- Holds a CD down on its turntable at 200 to 500 rpm, and hangs in a lifter while discs are changed.
- Datum while playing: the disc's axis and top face (z = 0).
- Turntable: 30 mm across. Its hub tapers from 13.5 mm at z = 0 to 10.6 mm at z = 1.0, where a 9 mm steel washer ends.
- A bought ring magnet, 8 mm across, 3 mm bore, 3 mm high, must sit within 1.5 mm of that washer.
- Lifter: 0.8 mm sheet with a 36 mm hole, top face at z = 2.8 while playing. The turntable floats 1.6 mm every way and must not touch it through this part.
- When the lifter rises, it picks this part up by the sheet's top face. A disc in its tray then lies 4.8 mm below that face and must not be touched, nor rise more than 1 mm.
- A bridge lies 4.3 mm above the sheet. A leaf spring presses down on the axis, 1.4 mm above the sheet when this part hangs.
- -30 to 80 °C; 100,000 a year.

One part has to sit loosely in the lifter while playing and be centred in it while hanging. Two cones do this, on a round PC-ABS moulding.

A flange of 40.4 mm rests on the sheet when hanging, and the outer cone, ending at 34 mm, keeps the part within 1 mm of the 36 mm hole's centre. The inner cone still finds the hub from there, as its mouth is 1.65 mm a side wider than the hub's top. The underside then hangs 4.5 mm down, 0.3 mm over the disc. While playing, the sheet stands 2.2 mm from the 31.6 mm body. A hard bump down and sideways brings the hole's edge toward the cone, which widens by 1.2 mm a side over 1.7 mm of height, 2.08 mm along its slope. Measured square to the cone, the edge is 2.2 x 1.7 / 2.08 = 1.8 mm away, enough for the 1.6 mm of float. A cone that ended at 35.8 mm would hang better centred, but would leave only 1.4 mm and miss the float by 0.2 mm. Straight down, the flange has 1.7 mm to the sheet. Upward, it has 1.8 mm to the bridge, as it is 0.8 mm thick; at 1 mm it would have 1.6 mm, with nothing to spare.

The inner cone fits over the hub with about 0.2 mm of play and centres the clamper on the turntable. A flat ring out to 30 mm presses the disc over the turntable's own seat.

The magnet sits in a pocket on a 1 mm floor, which puts it 1.2 mm from the washer. A pin through its bore ends in a small tip on the axis, so the leaf spring rubs at almost no radius.

The part in OpenSCAD (millimetres):

```openscad
// Clamper. Hanging, its outer cone centres it in the lifter; clamped, its inner cone centres it on the turntable's hub, clear of the lifter.

$fn = 96;

THIN_T = 0.8;
LIFTER_H = 6.9;
CLAMPER_H = 3.2;
CLAMPER_R = 20.2;
CLAMPER_HOLE = 36;
PIP_H = 5.9;
MAGNET_D = 8;
MAGNET_Z = 2.2;
CLAMPER_HANG = LIFTER_H + THIN_T - CLAMPER_H;

hang = CLAMPER_HANG;
seat = CLAMPER_HOLE / 2 - 1;  // the outer cone ends 1 mm inside the hole, to clear its edge as the turntable floats
pocket = MAGNET_D / 2 + 0.05;

// A half section (radius, z) revolved about z.
module turned(profile) {
    rotate_extrude() polygon(profile);
}

module clamper() {
    turned([
        [0, 1.2], [5.2, 1.2], [6.95, 0], [15, 0], [15.8, 0.7], [15.8, 2.8],
        [seat, hang], [CLAMPER_R, hang], [CLAMPER_R, hang + 0.8], [seat - 0.6, hang + 0.8],
        [14.6, 3.3], [14.5, 1.3], [7.6, 1.3], [6.4, 2.4],
        [pocket + 1.35, 2.4], [pocket + 1.25, 4.4], [pocket + 0.05, 4.4],
        [pocket, MAGNET_Z], [1.45, MAGNET_Z], [1.4, PIP_H - 0.8], [0.4, PIP_H], [0, PIP_H]
    ]);
}

clamper();
```
